This cartridge body holds a pump's relief valve, set to 180 bar by a 350 N spring, and guides a load check on the same axis; 2,000 a year, outdoors. Depths from the valve body's face are: recess for a 20 x 2 mm O-ring to 2.65 mm, M22 x 1.5 thread to 11, tank gallery 11 to 18, 18 mm bore with a 15 x 2 mm O-ring, feed gallery 26 to 48, check seat at 50, then the pump's gallery at 250 bar, which the relief must sense directly. The check is a ring with a 10 mm bore, 12 mm long with 11 mm of it behind the seat, lifting 3.5 mm and kept on by a 0.8 mm wire ring; the relief poppet (13.2 mm head) and spring fill 38 mm between seat and a 14.92 mm follower, which starts 20 mm outside the face, moves 2.2 mm in, and is closed in by an M20 x 1.5 cap, while a flange edge stands 16 mm from the axis.

The relief must feel the pump whatever the check does, so a 9.95 mm tube with a 6 mm bore runs through the check into the pump's gallery. Its wall is thick for its bore, and sees 25 x (9.95² + 6²) / (9.95² - 6²) = 54 N/mm² at the inside. The check slides on it and stops on a 12 mm shoulder at 35.5 mm depth.

The housing is turned from 16MnCr5 and case-hardened, which protects seat and guide from wear over a tough core. Under the M20 thread's relief groove the wall is only 1.5 mm, which a case from both sides would make brittle, so both threads and that groove are masked from carburising. The seat is 5 mm across: 350 N on 19.6 mm² is 178 bar. It lies 18 mm deep, 38 mm from the follower, and is cut in one chucking with the 13.5 mm poppet bore so the two run true.

Four 5 mm holes lead to the tank gallery, with four times the seat's area. The nose groove lies between the tank and feed galleries. Further out the bore widens to 15 mm, and the ledge stops the follower after 2.2 mm. The 28 mm collar clears the flange by 2 mm.

The model, in build123d:

```python
"""Relief housing."""

from build123d import *

RELIEF_THREAD = 22
RELIEF_NOSE_D = 18
RELIEF_SEAL = (20, 2)
SEAL_W = 2.65
LEAD_W, LEAD_L = 0.5, 0.85  # 30 degree lead-in for O-rings
RELIEF_TANK, RELIEF_FEED = (11, 18), (26, 48)
CHECK_SEAT = 50
HOUSING_HEX = 24
HOUSING_HEX_L = 18
HOUSING_COLLAR = (28, 4)
CAP_THREAD = 20
CAP_THREAD_L = 11
CHAMBER_BORE, RELIEF_BORE, SEAT_AT, SEAT_D, SEAT_L = 15, 13.5, -RELIEF_TANK[1], 5, 3
GUIDE_D, GUIDE_PLAY, GUIDE_BORE_D, GUIDE_END, GUIDE_ROOT = 10, 0.05, 6, -54, 12
OUTLET_D, OUTLET_AT = 5, -15  # four holes to tank
NOSE_SEAL, NOSE_GROOVE = (15, 2), -23.5  # a hard ring, as it holds the full pressure across the nose's play
POPPET_BACK = 8.5
RELIEF = dict(wire=2.6, outer=13, active_coils=6.5, free_length=35, fitted_length=29.5)  # 180 bar
FOLLOWER_AT = SEAT_AT + POPPET_BACK + RELIEF["fitted_length"]
SET_RANGE = (-4, 2.2)  # mm that the screw goes in, between two stops: 50 to 250 bar
SET_STOP = FOLLOWER_AT - SET_RANGE[1]
CHECK_L = 11
CHECK_LIFT = 3.5
CHECK_STOP = CHECK_L + CHECK_LIFT - CHECK_SEAT
RING_WIRE, RING_AT = 0.8, GUIDE_END + 1.5  # DIN 7993 A10: it keeps the check on the cartridge
LOW = (Align.CENTER, Align.CENTER, Align.MIN)
CUT = Mode.SUBTRACT


def turned(outline, mode=Mode.ADD):
    """Revolves an outline of (diameter, z) about Z."""
    points = [(0, outline[0][1]), *((d / 2, z) for d, z in outline), (0, outline[-1][1])]
    with BuildSketch(Plane.XZ) as half:
        Polygon(*dict.fromkeys(points), align=None)
    revolve(half.sketch, Axis.Z, mode=mode)


def rod(d, start, end, plane=Plane.XY, mode=Mode.ADD):
    with Locations(plane.offset(min(start, end))):
        Cylinder(d / 2, abs(end - start), align=LOW, mode=mode)


def groove(root, start, width):
    with BuildSketch(Plane.XY.offset(start)) as ring:
        Circle(root)
        Circle(root / 2, mode=CUT)
    extrude(ring.sketch, width, mode=CUT)


HOUSING_END = HOUSING_HEX_L + CAP_THREAD_L
HOUSING_TUBE = [(GUIDE_D - 0.6, GUIDE_END), (GUIDE_D - GUIDE_PLAY, GUIDE_END + 0.4), (GUIDE_D - GUIDE_PLAY, CHECK_STOP),
                (GUIDE_ROOT, CHECK_STOP), (GUIDE_ROOT, -RELIEF_FEED[0])]
HOUSING_NOSE = [(RELIEF_NOSE_D - 1, -RELIEF_FEED[0]), (RELIEF_NOSE_D - 0.05, 0.8 - RELIEF_FEED[0]), (RELIEF_NOSE_D - 0.05, -RELIEF_TANK[0])]
HOUSING_MIDDLE = [(RELIEF_THREAD - 2, -RELIEF_TANK[0]), (RELIEF_THREAD, 1 - RELIEF_TANK[0]), (RELIEF_THREAD, 0),
                  (HOUSING_COLLAR[0] - 0.6, 0), (HOUSING_COLLAR[0], 0.3)]
HOUSING_TAIL = [(HOUSING_COLLAR[0], HOUSING_HEX_L - 0.8), (HOUSING_COLLAR[0] - 3, HOUSING_HEX_L), (CAP_THREAD, HOUSING_HEX_L),
                (CAP_THREAD, HOUSING_END - 1), (CAP_THREAD - 2, HOUSING_END)]
HOUSING_INLET = [(GUIDE_BORE_D, GUIDE_END), (GUIDE_BORE_D, SEAT_AT - SEAT_L), (SEAT_D, SEAT_AT - SEAT_L + 0.2), (SEAT_D, SEAT_AT), (RELIEF_BORE, SEAT_AT)]
HOUSING_BORE = [(RELIEF_BORE, SET_STOP), (CHAMBER_BORE, SET_STOP), (CHAMBER_BORE, HOUSING_END - LEAD_L), (CHAMBER_BORE + 2 * LEAD_W, HOUSING_END)]
TAIL_RELIEF = (CAP_THREAD - 2, HOUSING_HEX_L, 2.5)
RING_ROOT, RING_GROOVE = GUIDE_D - RING_WIRE, 1

with BuildPart() as part:
    turned(HOUSING_TUBE + HOUSING_NOSE + HOUSING_MIDDLE + HOUSING_TAIL)
    groove(RELIEF_SEAL[0], -SEAL_W, SEAL_W)
    groove(NOSE_SEAL[0], NOSE_GROOVE, SEAL_W)
    groove(*TAIL_RELIEF)
    with Locations((0, 0, RING_AT)):
        Torus((RING_ROOT + RING_GROOVE) / 2, RING_GROOVE / 2, mode=CUT)
    with BuildSketch(Plane.XY.offset(HOUSING_COLLAR[1])):
        Circle(HOUSING_HEX)
        RegularPolygon(HOUSING_HEX / 2, 6, major_radius=False, mode=CUT)
    extrude(amount=HOUSING_HEX_L, mode=CUT)
    turned(HOUSING_INLET + HOUSING_BORE, CUT)
    for plane in (Plane.XZ, Plane.YZ):
        rod(OUTLET_D, -HOUSING_HEX, HOUSING_HEX, plane.shift_origin((0, 0, OUTLET_AT)), CUT)

result = part.part
```
